Enamelled wire is needle-wound round the teeth of a servo motor's stator, and must not touch the sheets' sharp ends. One part is wanted for both ends of the stack, so 20,000 a year. Datum: the end of the stack.

- The stack has twelve teeth 4.2 mm wide, with slots from 14.8 to 23.8 mm off the axis, and a 28 mm bore.
- Once the part is on, each slot is lined with 0.25 mm polyester film, which stands out 2 mm at either end of the stack and keeps the wire off the teeth's sides.
- Four 1.6 mm holes lie 24.6 mm from the axis, behind every third tooth.
- Each coil is 56 turns of 0.425 mm wire; its head rises to 4.5 mm.
- At the rear, each coil ends on two pins 0.6 mm square and 5 long, 24.35 mm from the axis and 1.5 mm either side of the tooth's middle.
- A 1.2 mm ring board is soldered to these pins. It has three notches 3.2 mm wide, the first 45° from a tooth with a hole.
- The frame is later slid over through a 51.8 mm opening.
- Winding temperature: up to 130 °C.

With 24 pin seats and twelve wire guides on one plate, this is a moulding. Glass-filled, flame-retardant PBT stands the heat and the pull of the wire.

The plate is 1 mm thick and follows the slots. At 51.2 mm across it passes the frame's opening with 0.3 mm a side. Over each tooth a saddle rises to 2 mm, its edges rounded to 1 mm so the enamel isn't nicked. Inner guards of 3.7 mm keep the coils out of the bore. The outer fence is 4.9 mm high and carries the board 0.4 mm above the coil heads.

Pin holes are 0.76 mm round against a pin diagonal of 0.85, so only the corners cut in. Their seats lie 1 mm below the fence's top, which leaves room for the wire's wraps. Three tabs reach 7.5 mm, past the pins' 6.9, and so guide the board before the pins enter. Four 1.5 mm pegs locate the part on the stack.

The part in FreeCAD (millimetres):

```python
"""End insulator. A plate on the end of the stack, with a saddle, a guard and a seat for two terminal pins over each tooth."""

import math
import FreeCAD as App
import Part
from FreeCAD import Vector

SLOTS = 12
STATOR_BORE = 28
TOOTH_W, SLOT_OPEN, SLOT_R = 4.2, 2.2, 0.8
SLOT_NECK, SLOT_TOP, SLOT_FLOOR = 14.8, 15.7, 23.8  # from the axis
PEGS = 4
PEG_R = 24.6
PEG_D = 1.5
PEG_L = 1.5
INSULATOR_D, INSULATOR_BORE, INSULATOR_T = 51.2, 28.6, 1
SADDLE_H, SADDLE_R = 2, 1  # the wire turns over a rounded saddle; the liners stand out as far
FENCE_IN, FENCE_H = 24.1, 4.9
GUARD_AT, GUARD_T, GUARD_H = 15.25, 1.3, 3.7
COIL_OUT = 22.9
TERMINAL_AT = 24.35
TERMINAL_SIDE = 1.5
TERMINAL_SEAT = 3.9
TERMINAL_DEEP = 2
TERMINAL_BORE = 0.76
TAB_ANGLE = 45
TAB_W = 3
TAB_H = 2.6
SLOT_PITCH = 360 / SLOTS


def lean(height, angle):
    return height * math.tan(math.radians(angle))


def polar(shape, count, start=0):
    """Copies of a shape, evenly spaced about Z."""
    return [shape.rotated(Vector(0, 0, 0), Vector(0, 0, 1), start + k * 360 / count) for k in range(count)]


def block(at, length, width, bottom, top):
    """A box centred on X at a distance from the axis."""
    return Part.makeBox(length, width, top - bottom, Vector(at - length / 2, -width / 2, bottom))


def rounded_rectangle(length, width, radius, z):
    x, y = length / 2 - radius, width / 2 - radius
    corners = [(x, y, 0), (-x, y, 90), (-x, -y, 180), (x, -y, 270)]
    arcs = [Part.makeCircle(radius, Vector(cx, cy, z), Vector(0, 0, 1), a, a + 90) for cx, cy, a in corners]
    edges = []
    for arc, following in zip(arcs, arcs[1:] + arcs[:1]):
        edges += [arc, Part.makeLine(arc.Vertexes[-1].Point, following.Vertexes[0].Point)]
    return Part.Wire(edges)


def slot_side(x):
    """Half the width of the slot that lies along X."""
    return lean(x, SLOT_PITCH / 2) - TOOTH_W / 2 / math.cos(math.radians(SLOT_PITCH / 2))


SLOT_HALF = [(STATOR_BORE / 2 - 1, SLOT_OPEN / 2), (SLOT_NECK, SLOT_OPEN / 2), (SLOT_TOP, slot_side(SLOT_TOP)), (SLOT_FLOOR, slot_side(SLOT_FLOOR))]


def slot_prism(height):
    """The slot that lies along X."""
    points = [Vector(x, -y, 0) for x, y in SLOT_HALF] + [Vector(x, y, 0) for x, y in SLOT_HALF[::-1]]
    slot = Part.Face(Part.makePolygon(points + points[:1])).extrude(Vector(0, 0, height))
    corners = [e for e in slot.Edges if e.CenterOfMass.x > SLOT_FLOOR - 0.01 and e.BoundBox.ZLength > height / 2]
    return slot.makeFillet(SLOT_R, corners)


def slotted_ring(outside, bore, height):
    ring = Part.makeCylinder(outside / 2, height).cut(Part.makeCylinder(bore / 2, height))
    return ring.cut(polar(slot_prism(height), SLOTS, SLOT_PITCH / 2))


FENCE_OUT = INSULATOR_D / 2

saddle = Part.makeBox(FENCE_IN - GUARD_AT - GUARD_T, TOOTH_W, SADDLE_H, Vector(GUARD_AT + GUARD_T / 2, -TOOTH_W / 2, 0))
saddle = saddle.makeFillet(SADDLE_R, [e for e in saddle.Edges if e.CenterOfMass.z > SADDLE_H - 0.01 and e.BoundBox.XLength > 1])

insulator = slotted_ring(INSULATOR_D, INSULATOR_BORE, INSULATOR_T)
insulator = insulator.multiFuse(polar(saddle, SLOTS)).removeSplitter()

slope = lean(FENCE_H - INSULATOR_T, 1)
base = Vector(0, 0, INSULATOR_T)
fence = Part.makeCone(FENCE_OUT, FENCE_OUT - slope, FENCE_H - INSULATOR_T, base)
fence = fence.cut(Part.makeCone(FENCE_IN, FENCE_IN + slope, FENCE_H - INSULATOR_T, base))
insulator = insulator.fuse(fence).removeSplitter()

# room for the wire's wraps under the board
room = block(TERMINAL_AT, 4, 2 * TERMINAL_SIDE + 2.2, TERMINAL_SEAT, FENCE_H)
insulator = insulator.cut(polar(room, SLOTS))

# seats of the terminal pins
seat = block(COIL_OUT + 1.1, 2, TOOTH_W, INSULATOR_T, TERMINAL_SEAT)
insulator = insulator.multiFuse(polar(seat, SLOTS)).removeSplitter()

# guards keep the coils out of the bore
guard = block(GUARD_AT, GUARD_T, TOOTH_W, INSULATOR_T, GUARD_H)
insulator = insulator.multiFuse(polar(guard, SLOTS)).removeSplitter()

# tabs for the board
inset = lean(TAB_H, 2)
tab = Part.makeLoft([
    rounded_rectangle(1.2, TAB_W, 0.5, FENCE_H),
    rounded_rectangle(1.2 - 2 * inset, TAB_W - 2 * inset, 0.5 - inset, FENCE_H + TAB_H),
], True, True)
tab.translate(Vector((FENCE_IN + FENCE_OUT) / 2, 0, 0))
peg = Part.makeCylinder(PEG_D / 2, PEG_L, Vector(PEG_R, 0, -PEG_L))
insulator = insulator.multiFuse(polar(tab, 3, TAB_ANGLE) + polar(peg, PEGS)).removeSplitter()

bores = []
for side in (-1, 1):
    bore = Part.makeCylinder(TERMINAL_BORE / 2, TERMINAL_DEEP, Vector(TERMINAL_AT, side * TERMINAL_SIDE, TERMINAL_SEAT - TERMINAL_DEEP))
    bores += polar(bore, SLOTS)
insulator = insulator.cut(bores)

result = insulator
Part.show(result)
```
